The forearm of a welding robot rolls about its own length. Please design the hub between that joint's reducer and the forearm casting. Zero is the reducer's output face, forward positive.

The output is 76 mm across and stands 5 mm out of the reducer's housing, with twelve M4 threads on a 57 mm circle. A rotary seal, 100 × 120 × 8, sits in the fixed housing from -3 to +5 mm and must run on your part; the housing ends at +5. The forearm centres on 132 mm and bears on a face at +19. Its eight M6 bolts arrive from the front on a 122 mm circle, 13 degrees either side of each quarter, with a 6 mm dowel at 45 degrees.

A cable tube with a 20 mm seat is pressed into the centre, up to a shoulder at zero. A small lead bracket needs two M4 threads, 10 mm either side of centre and 34 up.

Peak torque is 98 N m, static bending about 70 N m, speed up to 294 deg/s. Grease behind, weld dust in front.

Two registers have to run true to each other: 76 mm on the reducer and 132 mm for the forearm. Both are turned in one chucking, and the holes follow on the mill.

The hub moves with the forearm, so I want it light, but it needs firm threads and a hard track for the seal. 7075-T6 gives the threads. Hard anodising gives the track, and at 294 deg/s the lip slides at only 5.1 × 0.05 = 0.26 m/s.

A 100 mm boss carries the seal up to +6. From there a 132 mm flange, 13 mm thick, leaves 1 mm to the housing and takes the M6 threads right through.

The boss goes into the seal with its rear edge first, and the corners of a plain 0.5 mm chamfer could cut the lips. That edge is therefore a polished 1 mm radius, which leaves the full 100 mm track from -2 on.

The twelve M4 screws sit in counterbores 9 mm deep, with 10 mm of metal under their heads, so the front face stays flat. At peak torque each carries 98 / (0.0285 × 12) = 287 N, held by friction.

CAD program (build123d, mm):

```python
"""J4 hub. z runs forward along the roll axis and y up; the reducer's output face, zero in the brief, is at z = 197."""

import math
from collections import namedtuple
from build123d import *

Wave = namedtuple("Wave", "flange flange_z0 flange_z1 pcd count screw body body_z0 body_z1 out out_pcd out_count out_screw shaft end bore")
J4_WAVE = Wave(115, -21, -12, 102, 12, 4, 90, -48.5, -5, 76, 57, 12, 4, 45, -54.5, 29)
J4_OUT_X = 197
LEAD_ANGLE_SCREWS = [(-10, 34), (10, 34)]
J4_TUBE_SEAT = 20
J4_SEAL = (100, 120, 8)
HUB_D, HUB_X0, HUB_X1, HUB_BOSS, HUB_BOLT_R, HUB_BOLT_SPREAD = 132, 203, 216, J4_SEAL[0], 61, 13
HUB_DOWEL = 6
GRIP_FIT = 0.02  # interference of a pressed pin, taken off the bore
FIT = 0.04  # play of a pilot in its H7 bore, taken off the shaft
PITCH = {3: 0.5, 4: 0.7, 5: 0.8, 6: 1, 8: 1.25, 10: 1.5, 12: 1.75, 16: 1.5, 20: 1.5, 32: 1.5, 40: 1.5}  # from 16: gland threads
CLEAR = {3: 3.4, 4: 4.5, 5: 5.5, 6: 6.6, 8: 9, 10: 11, 12: 13.5}


def polar(r, angle):
    return r * math.cos(math.radians(angle)), r * math.sin(math.radians(angle))


def slab(plane, u, v, width, height, corner, turn=0):
    """A rectangle with round corners about u, v on a plane."""
    with BuildSketch(plane) as s:
        with Locations((u, v)):
            RectangleRounded(width, height, corner, rotation=turn)
    return s.sketch


def outline(plane, points, corner=0):
    with BuildSketch(plane) as s:
        with BuildLine():
            Polyline(*points, close=True)
        make_face()
        if corner:
            fillet(s.vertices(), corner)
    return s.sketch


def half_section(points):
    """Radius, height points, to revolve about z."""
    return outline(Plane.XZ, points)


UP = (0, 0, 1)
STANDING = (Align.CENTER, Align.CENTER, Align.MIN)
Holes = namedtuple("Holes", "way points d depth kind lead", defaults=("drill", 0))
Flat = namedtuple("Flat", "way point along length width above corner", defaults=(0,))
Slot = namedtuple("Slot", "way start end width depth")


def seat(point, way, along=None):
    """The frame at a point whose z is the given way."""
    return Location(Plane(origin=point, x_dir=along, z_dir=way))


def oblong(plane, u, v, length, width):
    with BuildSketch(plane) as s:
        with Locations((u, v)):
            SlotOverall(length, width)
    return s.sketch


def circle_of(centre, way, pcd, angles):
    """Points of a bolt circle; angles is a list, or a count and the first angle."""
    if isinstance(angles, tuple):
        angles = [angles[1] + 360 * k / angles[0] for k in range(angles[0])]
    u, v = [k for k in range(3) if not way[k]]
    return [tuple(c + dict(zip((u, v), polar(pcd / 2, a))).get(k, 0) for k, c in enumerate(centre)) for a in angles]


def cut(*features):
    """Takes machined features out of the part being built."""
    for f in features:
        if isinstance(f, Flat):
            with Locations(seat(f.point, f.way, f.along)):
                if not f.corner:
                    Box(f.length, f.width, f.above, align=STANDING, mode=Mode.SUBTRACT)
            if f.corner:
                extrude(slab(Plane(seat(f.point, f.way, f.along)), 0, 0, f.length, f.width, f.corner), f.above, dir=f.way, mode=Mode.SUBTRACT)
            continue
        if isinstance(f, Slot):
            run = Vector(f.end) - Vector(f.start)
            extrude(oblong(Plane(seat(f.start, f.way, run)), run.length / 2, 0, run.length + f.width, f.width), -f.depth, dir=f.way, mode=Mode.SUBTRACT)
            continue
        r = f.d / 2
        points = [(0, 0), (r + f.lead, 0), (r, -f.lead), (r, -f.depth)] if f.lead else [(0, 0), (r, 0), (r, -f.depth)]
        if f.kind == "tap":  # drilled three pitches past the thread
            core, floor = (f.d - PITCH[f.d]) / 2, -f.depth - 3 * PITCH[f.d]
            points += [(core, -f.depth), (core, floor), (0, floor - 0.36 * core)]
        elif f.kind == "ream blind":  # drilled 2 past the reamer
            points += [(r - 0.1, -f.depth), (r - 0.1, -f.depth - 2), (0, -f.depth - 2 - 0.36 * r)]
        else:
            points.append((0, -f.depth))
        tool = Solid.revolve(half_section(points).face(), 360, Axis.Z)
        add([tool.moved(seat(p, f.way)) for p in f.points], mode=Mode.SUBTRACT)


def turned(points):
    """Revolves radius, height points about z in the part being built."""
    revolve(half_section(points), Axis.Z)


HUB_BOLT_ANGLES = [quarter + side * HUB_BOLT_SPREAD for quarter in (0, 90, 180, 270) for side in (-1, 1)]
Turned = namedtuple("Turned", "outside bore cuts")
EDGE = 0.5  # chamfer on ends and shoulders


def stepped(steps, sign, edge=EDGE):
    """The radius, z points of a row of diameters, with a chamfer on both ends and, except in a bore, on each shoulder that stands out; sign is -1 for a bore."""
    points = []
    for k, (d, z0, z1) in enumerate(steps):
        for z, other, way in ((z0, k - 1, 1), (z1, k + 1, -1)):
            end = not 0 <= other < len(steps)
            proud = d and (end or sign * (d - steps[other][0]) > 4 * EDGE and sign > 0)
            points += [(d / 2 - sign * edge, z), (d / 2, z + way * edge)][::way] if proud else [(d / 2, z)]
    return points


def turn(piece):
    turned(stepped(piece.outside, 1) + stepped(piece.bore, -1)[::-1])


def bolt_circle(z, way, pcd, angles, d, depth, kind="drill"):
    return Holes(way, circle_of((0, 0, z), way, pcd, angles), d, depth, kind)


HUB_GRIP = 10
HUB_LEAD_IN = 1  # polished radius on the boss's rear edge, which opens the seal's lips
HUB = Turned([(HUB_BOSS, J4_OUT_X - 3, HUB_X0), (HUB_D - FIT, HUB_X0, HUB_X1)], [(J4_WAVE.out, J4_OUT_X - 3, J4_OUT_X), (J4_TUBE_SEAT, J4_OUT_X, HUB_X1)],
             {"counterbores": bolt_circle(HUB_X1, UP, J4_WAVE.out_pcd, (J4_WAVE.out_count, 0), 8, HUB_X1 - J4_OUT_X - HUB_GRIP, "sink"),
              "reducer holes": bolt_circle(J4_OUT_X + HUB_GRIP, UP, J4_WAVE.out_pcd, (J4_WAVE.out_count, 0), CLEAR[4], HUB_GRIP),
              "forearm bolts": bolt_circle(HUB_X1, UP, 2 * HUB_BOLT_R, HUB_BOLT_ANGLES, 6, HUB_X1 - HUB_X0, "tap through"),
              "lead angle screws": Holes(UP, [(*s, HUB_X1) for s in LEAD_ANGLE_SCREWS], 4, 8, "tap"),
              "dowel hole": bolt_circle(HUB_X1, UP, 2 * HUB_BOLT_R, [45], HUB_DOWEL - GRIP_FIT, HUB_X1 - HUB_X0, "ream")})
piece = HUB

with BuildPart() as part:
    turn(piece)
    with BuildSketch(Plane.XZ):  # lead-in for the seal
        with Locations((HUB_BOSS / 2 - HUB_LEAD_IN, J4_OUT_X - 3 + HUB_LEAD_IN)):
            Rectangle(2 * HUB_LEAD_IN, HUB_LEAD_IN, align=(Align.MIN, Align.MAX))
            Circle(HUB_LEAD_IN, mode=Mode.SUBTRACT)
    revolve(axis=Axis.Z, mode=Mode.SUBTRACT)
    cut(*piece.cuts.values())

result = part.part
```
